The front foot of a 56 kg lobby robot brushes against chair legs and door frames. Its sensors stop it before real collisions; what remains is a touch at 0.2 m/s, or 1.1 J. Protect the painted base there, and don't mark furniture.

Datum: the floor under the robot's middle, y to the back. At z 60 the base follows |x / (252 − 0.021|y|)|^2.55 + |y / 273|^2.55 = 1, and it grows downward by 1.3°. This band reaches from the base's lower edge, at z 39, up to z 84.5. It ends on both sides at about y −141 up to z 60, and from there slopes forward to y −175 at z 95.

A steel plate's underside lies at z 38, with M4 threads at x −60, 0 and 60, y −246. Keep at least 25 mm off the floor and within y −290. We build 800 a year.

A soft skin should do for 1.1 J. If it gives 2 mm, the mean force is 1.1 / 0.002 = 550 N; but the force grows as the rubber is squeezed, and ends at about twice that, 1100 N or somewhat more. The base behind it is still to be tested with at least 1100 N. I choose black EPDM, pressed in a mould, since the strip curves in plan and changes section. The usual compound is filled with carbon black and can leave dark streaks on a light door frame, so it must be a non-marking grade, still to be rubbed against white paint before we order.

It runs from z 34 to 84 and is 5.6 to 6 mm thick over most of its height. At the top it slopes away to an edge 0.8 mm thick, whose outer corner is rounded to 1 mm, so no ledge catches on furniture. Sloped on down to 0.17 mm, the edge would be no thicker than the mould's flash, and would tear when it is trimmed. The ends stop about 5 mm short of the band's ends and follow its slope.

Adhesive tape holds it to the base, with 0.15 mm allowed. Tape grips bare EPDM poorly, so the back of the rubber is cleaned and given the tape maker's primer for EPDM first; along the sides nothing else holds it. Tape alone could peel at the lower edge, so a tongue 4 mm thick reaches back under the steel plate. Its three 6 mm holes take flanged steel sleeves 3.5 mm long: the screws pull tight on the steel, and the rubber is squeezed by an eighth.

The model, in CadQuery:

```python
"""Bumper."""

from math import cos, pi, radians, sin, tan
import cadquery as cq

BOND = 0.15
DRAFT = 1.2
FAR = 450  # clear of every cover
BASE_HALF, BASE_LONG, BASE_FULL = 247, 268, 2.55  # plan of the base: half width, half length, fullness
SLOT_Z = 180
RING_Z = 219
DRUM_DRAFT = 1.3
BUMPER = [(34, -8), (37, -11), (78, -10), (83.59, -5.94), (83.89, -5.58), (84, -5.13)]  # z, how far inside the plan; the last three round the top edge to 1, and leave it 0.8 thick
BUMPER_END = [(-146, 20), (-146, 58), (-176, 90)]  # y, z
PLINTH = 2
LOWER_Z = 38
BUMPER_SCREWS, LIMITER = [(-60, -246), (0, -246), (60, -246)], (6, 3.5, 11, 1)  # its sleeve and its flange, across and high


def base_rim(z, inset, count=16):
    """A section round the body: a front and a rear curve, which lean in from the widest line by the draft."""
    half, long = BASE_HALF - inset, BASE_LONG - inset
    lean = tan(radians(DRAFT)) * long
    edges = []
    for way in (1, -1):
        reach, points = -way * long, []
        for k in range(count + 1):
            c, s = cos(pi * k / count), sin(pi * k / count) * (0 < k < count)
            r = (abs(c) ** BASE_FULL + s**BASE_FULL) ** (-1 / BASE_FULL)
            points.append(cq.Vector(way * r * c * (half - lean * r * s), reach * r * s, z))
        ways = [cq.Vector(-way * lean, end * reach, 0) * (pi / count) for end in (1, -1)]
        edges.append(cq.Edge.makeSpline(points, tangents=ways, parameters=list(range(count + 1)), scale=False))
    return cq.Wire.assembleEdges(edges)


def base_wall(*levels):
    """A ruled body through (z, inset)."""
    return cq.Workplane(obj=cq.Solid.makeLoft([base_rim(z, inset) for z, inset in levels], True))


def drum_level(z, inset):
    return z, inset - (SLOT_Z - z) * tan(radians(DRUM_DRAFT))


def drum_wall(inset, top=RING_Z + 10):
    return base_wall(drum_level(15 - inset, inset), drum_level(top, inset))


tongue = (
    cq.Workplane("XY", origin=(0, 0, BUMPER[0][0] - 1))
    .polyline([(70, -236), (96, -280), (-96, -280), (-70, -236)])
    .close()
    .extrude(LOWER_Z - BUMPER[0][0] + 1)
    .edges("|Z")
    .edges(">Y")
    .fillet(6)
)

behind = (
    cq.Workplane("YZ", origin=(-FAR, 0, 0))
    .polyline([(FAR, 0), (BUMPER_END[0][0], 0), *BUMPER_END[1:], (-176, 120), (FAR, 120)])
    .close()
    .extrude(2 * FAR)
    .edges("|X")
    .edges(cq.selectors.NearestToPointSelector((0, *BUMPER_END[1])))
    .fillet(6)
)

# the room inside and all behind the rim, formed by the core
core = drum_wall(-PLINTH - BOND).union(behind).cut(tongue)

screw = cq.Solid.makeCone(
    LIMITER[0] / 2, LIMITER[0] / 2 + 60 * tan(radians(0.6)), 60, cq.Vector(0, 0, 0), cq.Vector(0, 0, -1)
)
screws = (
    cq.Workplane("XY", origin=(0, 0, LOWER_Z + 2))
    .pushPoints(BUMPER_SCREWS)
    .eachpoint(lambda loc: screw.moved(loc), True)
)

bumper = base_wall(*BUMPER).cut(core).cut(screws)

result = bumper
```
